On each side of a crop-spraying drone a brace ties the rail that carries the tank to the arm above it. From the floor and the craft's centre plane, the rail is a 16 mm aluminium tube with its axis 308 mm up and 200 mm out, running fore and aft; the arm's bolt eye is 629 mm up and 357 mm out. An end fitting with a 16.7 mm plug, 20 mm long, enters the brace, its shoulder 15 mm from the eye. The tank reaches 222 mm out, and its underside there is 319 mm up. The brace takes about 130 N, up or down. Yearly need: 600.

A straight tube from eye to rail would cut into the tank's lower flank, so the brace comes down outside the tank, turns through one bend and runs in beneath it.

I use 6061 tube of 20 x 1.5 mm; its 17 mm bore leaves 0.15 mm of glue all round the plug. The load's lever is 154 mm from the eye to the rail end, so 130 N makes 20 N m there, or 53 MPa in the full round tube.

The bend has a 45 mm radius. The inner end is coped to the 16 mm rail for a fillet weld, and the round tube runs up to it with its axis 2 mm lower than the rail's. That brings both tops level at 316 mm, 3 mm under the tank. But if the tube is left round to its end, its lower wall ends below the rail, 2.9 mm clear of it: the weld misses the lowest 110 degrees or so of the tube, and the stress at the joint rises to about 130 MPa. So the tube's last 20 mm are pressed from below to an oval 16 mm high and 22.3 mm wide, its top still at 316 mm, and then coped, so that it meets the rail all round; that brings the stress down to 57 MPa. A taper of 20 mm leads from round to oval, clear of the bend. The tube is bent and pressed in the soft T4 temper, and aged after welding to bring its strength back.

The model, in CadQuery:

```python
"""Strut."""

import cadquery as cq

ARM_Z = 660
LEG_D = 20
LEG_WALL = 1.5
RAIL_D = 16
RAIL_Y = 200
RAIL_Z = 308
STRUT_R, STRUT_FOOT, STRUT_BEND, STRUT_STOP, STRUT_Z = 357, 296, 45, 3, RAIL_Z - (LEG_D - RAIL_D) / 2
COLLAR_BOLT = 31
TANG_L = 11
PLUG_COLLAR = 4
PRESS_L, PRESS_TAPER, PRESS_FLAT = 20, 20, 6.3  # the oval end, the taper before it, and the oval's flats, which keep the round tube's girth
PRESS_Y = -RAIL_Y - STRUT_STOP - PRESS_L - PRESS_TAPER


def bent(points, radius, d, wall=0):
    """A tube, or a rod, through corner points, with one bend radius."""
    path = cq.Wire.makePolygon(points).fillet(radius)
    profile = cq.Workplane(cq.Plane(origin=points[0], normal=points[1] - points[0])).circle(d / 2)
    if wall:
        profile = profile.circle(d / 2 - wall)
    return profile.sweep(path)


STRUT_EYE = cq.Vector(0, -STRUT_R, ARM_Z - COLLAR_BOLT)
STRUT_WAY = (cq.Vector(0, -STRUT_FOOT, STRUT_Z) - STRUT_EYE).normalized()


def strut_corners():
    return [
        STRUT_EYE + STRUT_WAY * (TANG_L + PLUG_COLLAR),
        cq.Vector(0, -STRUT_FOOT, STRUT_Z),
        cq.Vector(0, PRESS_Y, STRUT_Z),
    ]


def pressed_end(inset):
    """From round to an oval as high as the rail, with the top kept level; inset gives the bore."""
    oval_d = RAIL_D - 2 * inset
    taper = (
        cq.Workplane(cq.Plane(origin=(0, PRESS_Y, STRUT_Z), xDir=(1, 0, 0), normal=(0, 1, 0)))
        .circle(LEG_D / 2 - inset)
        .workplane(offset=PRESS_TAPER)
        .center(0, STRUT_Z - RAIL_Z)  # local y points down
        .slot2D(PRESS_FLAT + oval_d, oval_d)
        .loft()
    )
    oval = (
        cq.Workplane(cq.Plane(origin=(0, PRESS_Y + PRESS_TAPER, RAIL_Z), xDir=(1, 0, 0), normal=(0, 1, 0)))
        .slot2D(PRESS_FLAT + oval_d, oval_d)
        .extrude(PRESS_L)
    )
    return taper.union(oval)


rail = cq.Workplane("YZ", origin=(0, -RAIL_Y, RAIL_Z)).circle(RAIL_D / 2).extrude(20, both=True)

strut = (
    pressed_end(0)
    .cut(pressed_end(LEG_WALL))
    .union(bent(strut_corners(), STRUT_BEND, LEG_D, LEG_WALL))
    .cut(rail)  # coped to the rail
)

result = strut
```
